- Two of these hold a toy's battery box on the back of its gearbox.
- The gearbox's back is upright plastic, 18.8 wide, with edges rounded by 1.2. Its flat part is about 33 high, and a seam between two housing halves runs down the middle.
- The box presents a flat plastic lid, 32 wide. With cells it weighs 58 g.
- The lid stays in place when the rest of the box is slid off for new cells.
- Space between the two faces: up to 2 mm.
- Fitted once, by hand, without tools or anything that has to dry.
- 40,000 a year.

Nothing may have to dry and there is nowhere to screw, so this is double-sided adhesive foam tape, cut on a steel-rule die.

The flat on the gearbox is 18.8 − 2 × 1.2 = 16.4 wide. A disc of 15 fits on it with 0.7 to spare on each side, and two of them, one above the other, use 30 of the 33 mm of height. A disc has no direction, so a child can't put it on askew.

Together they stick on 2 × 176.7 = 353 mm². The hanging box loads that with 0.57 N, or 1.6 kPa, so most of the adhesion is left for the tug of a battery change.

At 1.5 mm the foam is thick enough to follow a small step at the seam, and it stays within the 2 mm allowed.

The model, in CadQuery:

```python
"""Box pad."""

import cadquery as cq

BOX_PAD_D = 15
BOX_PAD_T = 1.5

pad = cq.Workplane("XY").circle(BOX_PAD_D / 2).extrude(BOX_PAD_T)

result = pad
```
